- Carries the rear covers of a robot's column from its upright tube.
- Datum: the deck's top face for heights, and the middle of the tube's rear face, 40 mm wide.
- Tube: three pilot holes for 4.2 mm screws on the centre line, at 235, 355 and 443 mm.
- Cover bosses end 27 mm behind the tube's face, 45 mm to either side. The lower cover has a pair at 225 mm for 2.9 mm screws, driven from the front. The upper cover has pairs at 380 and 451 mm for M4 screws from behind.
- Two props of the upper cover rest on it at 305 mm, 45 mm out. They take a 100 N slap on the stop button.
- A screwdriver from behind must reach screws further forward, 45 mm out, at 273 and 405 mm.
- 2,000 a year, dry indoors.

The bosses lie 27 mm behind the tube and 45 mm out to each side. A hat section reaches both in one piece: the web sits on the tube, two legs run back, and the flanges spread to 58 mm.

I use 1.5 mm aluminium 5052-H32, which bends to a 1.5 mm inside radius without cracking. Laser cutting and four bends need no tool of their own.

The slap is the worst load. Each prop presses with 50 N, 25 mm outside the leg. Spread over about 50 mm of flange, 1,250 N mm gives 67 MPa, well under the sheet's yield of about 190 MPa.

The rail is 253 mm long, enough to cover the lowest and highest fixings. The upper cover's holes are 5.4 mm, for pressed-in M4 nuts, as nobody can hold a loose nut behind them. Two pairs of 12 mm holes let the screwdriver through to the front.

The part in CadQuery (millimetres):

```python
"""Rear rail. z is the height above the floor, with the deck's top face at 135. +y is forward, with the rear face of the tube (the spine) at -15."""

import cadquery as cq

SPINE = (40, 60)
SPINE_Y = 15
SPINE_REAR = SPINE_Y - SPINE[1] / 2
RAIL_T, RAIL_BEND, RAIL_HALF, BOSS_X = 1.5, 1.5, 58, 45
REAR_RAIL_Y, REAR_RAIL_SPAN, REAR_RAIL_SCREWS = -42, (345, 598), (370, 490, 578)
REAR_BOSS_Z = 360
FRONT_BOSS_Z = (408, 540)
SHIELD_BOSS_Z = (515, 586)
CLEAR = {2.5: 2.9, 3: 3.4, 4: 4.5, 5: 5.5, 6: 6.6}  # ISO 273 clearance holes
CLINCH_D = {4: 5.4, 6: 8.7}

REAR_PILOTS = [(0, z) for z in REAR_RAIL_SCREWS]


def hat_outline(web_y, flange_y):
    """The outline of a hat section, from the spine's face out to the shell's bosses."""
    outer = SPINE[0] / 2
    inner = outer - RAIL_T
    return [
        (-RAIL_HALF, flange_y),
        (-inner, flange_y),
        (-inner, web_y - RAIL_T),
        (inner, web_y - RAIL_T),
        (inner, flange_y),
        (RAIL_HALF, flange_y),
        (RAIL_HALF, flange_y + RAIL_T),
        (outer, flange_y + RAIL_T),
        (outer, web_y),
        (-outer, web_y),
        (-outer, flange_y + RAIL_T),
        (-RAIL_HALF, flange_y + RAIL_T),
    ]


def flange_points(heights):
    return [(x, z) for z in heights for x in (-BOSS_X, BOSS_X)]


def bores(points, d):
    return cq.Workplane("XZ").pushPoints(points).circle(d / 2).extrude(-2 * REAR_RAIL_Y)


hat = (
    cq.Workplane("XY", origin=(0, 0, REAR_RAIL_SPAN[0]))
    .polyline(hat_outline(SPINE_REAR, REAR_RAIL_Y))
    .close()
    .extrude(REAR_RAIL_SPAN[1] - REAR_RAIL_SPAN[0])
)

# the inside of the bends, then the outside
hat = hat.edges("|Z").edges("not(<X or >X or <Y or >Y)").fillet(RAIL_BEND)
hat = hat.edges("|Z").edges("not(<X or >X)").edges("<Y or >Y").fillet(RAIL_BEND + RAIL_T)

result = (
    hat.cut(bores(REAR_PILOTS, CLEAR[4]))
    .cut(bores(flange_points([REAR_BOSS_Z]), CLEAR[3]))
    .cut(bores(flange_points(SHIELD_BOSS_Z), CLINCH_D[4]))
    .cut(bores(flange_points(FRONT_BOSS_Z), 12))  # the wide ones pass a screwdriver
)
```
